A floating sun gear in a planetary gear motor needs a thrust face at each end, 5,000 a year in all, to keep it from wandering against the steel shafts in front and behind. Each piece is held in the sun's 8 mm bore, and the shaft's flat end stands 3 mm from the sun's end face, of which 0.5 mm must remain as float. At one end planet teeth pass 8.5 mm from the axis, and at the other the piece turns inside a 19 mm bore; it rubs in splashed gear oil at up to 1,040 rpm, and as the gears are spur gears there is no steady thrust.

The piece only rubs now and then, but against the bare end of a steel shaft. Tin bronze CuSn12 runs on steel with little oil and wears before the shaft does. It is a small round part, so it is turned from bar.

The head is 3 - 0.5 = 2.5 mm thick, which leaves the float asked for. Its diameter is 15 mm: that clears the planet teeth by 8.5 - 7.5 = 1 mm at one end and the 19 mm bore by 2 mm all round at the other, so one part fits both places. At 1,040 rpm its rim slides at 0.8 m/s.

The shank is 8.04 mm in diameter and 8 mm long, and its press fit in the 8 mm bore holds the button without a screw. The last millimetre tapers to start it straight.

The part in OpenSCAD (millimetres):

```openscad
// Thrust button.

$fn = 96;

PRESS = 0.04;
SUN_BORE = 8;
BUTTON_D = 15;
BUTTON_T = 2.5;
BUTTON_SHANK = 8;

BUTTON = [[(SUN_BORE + PRESS) / 2 - 0.4, -BUTTON_SHANK], [(SUN_BORE + PRESS) / 2, 1 - BUTTON_SHANK], [(SUN_BORE + PRESS) / 2, 0],
          [BUTTON_D / 2, 0], [BUTTON_D / 2, BUTTON_T]];

// Revolves what lies between the axis and a profile of [r, z].
module turned(profile) {
    rotate_extrude()
        polygon(concat([[0, profile[0][1]]], profile, [[0, profile[len(profile) - 1][1]]]));
}

turned(BUTTON);
```
